- Purpose: give a submerged pool robot at least 0.9 N of lift at one end, as high up as possible, so that it settles upright.
- Datum: robot centre at floor level, X toward this end, Z up, mm.
- Below it: a flat bay floor at z = 80.
- Inboard: a bank at x = 124 for |y| < 41, then running out diagonally to (163, ±93).
- Above: a cover whose inner face is a sphere of radius 297.8 about (46, 0, -172.5) outboard of about x = 138 for |y| < 39, and of a diagonal from there to (152, ±60). Inboard of these lines it steps up by about 12 mm. The cover is fitted after the block and screwed down.
- Screw bosses, about 7 diameter, stand in the bay at (156, ±54) and (171, 0).
- Permanently wet in chlorinated water, to 2 m depth.
- 60,000 a year.

Closed-cell foam keeps its lift even when cut or scratched, where a hollow box would need a watertight weld. It is pressed in a shut mould, because the top is domed.

The block fills the room between the bosses. Its base is flat on the bay floor, and its top follows the cover's sphere 0.1 mm below it, so floor and cover trap it without glue or screws. Inboard of the sphere the top keeps the same curve and leaves up to about 12 mm free under the cover. That is the highest room in the bay, so the lift does not yet sit as high up as possible: there the top must step up by about 11 mm, on a bank that leans inboard like the cover's. It runs from x = 124.2 to 166 in the middle, short of the outer boss. Beyond |y| = 42 it narrows to pass inboard of the other two. The sides taper 2° to leave the mould.

The plan area is about 41 cm² and the mean height 26.5 mm. That gives 0.11 litre, or 1.1 N of lift before the foam's own small weight.

The part in build123d (millimetres):

```python
"""Float."""

import math
from build123d import *

BAY_Z = 80
POD_WALL = 2.2
PANEL_CENTRE, PANEL_R = (46, 0, -172.5), 300


def tan(degrees):
    return math.tan(math.radians(degrees))


def halved(half):
    """An outline from its +Y half."""
    return half + [(x, -y, r) for x, y, r in reversed(half) if y]


def runs(corners, inset):
    """Start, middle and end of the arc at each corner of an outline that is moved in by inset."""
    points, arcs = [Vector(x, y) for x, y, r in corners], []
    for k, p in enumerate(points):
        a, b = (p - points[k - 1]).normalized(), (points[(k + 1) % len(points)] - p).normalized()
        turn = math.atan2(a.cross(b).Z, a.dot(b))
        side, inward = math.copysign(1, turn), Vector(-a.Y - b.Y, a.X + b.X).normalized()
        r, p = max(corners[k][2] - side * inset, 0.3), p + inward * inset / math.cos(turn / 2)
        reach = r * abs(math.tan(turn / 2))
        arcs.append((p - a * reach, p + inward * side * r * (1 / math.cos(turn / 2) - 1), p + b * reach))
    return arcs


def outline(corners, z=0, inset=0):
    arcs = [[p + Vector(0, 0, z) for p in arc] for arc in runs(corners, inset)]
    return Wire([e for a, b in zip(arcs, arcs[1:] + arcs[:1]) for e in (Edge.make_three_point_arc(*a), Edge.make_line(a[2], b[0]))])


def drafted(corners, z0, z1, draft=0, inset=0):
    """The outline at z0, carried up or down to z1 while it narrows by the draft angle."""
    if not draft:
        return Solid.extrude(Face(outline(corners, z0, inset)), (0, 0, z1 - z0))
    return Solid.make_loft([outline(corners, z0, inset), outline(corners, z1, inset + abs(z1 - z0) * tan(draft))], ruled=True)


with BuildPart() as block:
    add(drafted(halved([(166, 42, 4), (151, 42, 3), (149, 63, 3), (140.8, 63, 3), (124.2, 40.9, 8)]), BAY_Z, 120, 2))
    add(Pos(PANEL_CENTRE) * Rot(90, 0, 0) * Rot(0, 0, -90) * Solid.make_sphere(PANEL_R - POD_WALL - 0.1), mode=Mode.INTERSECT)

result = block.part
```
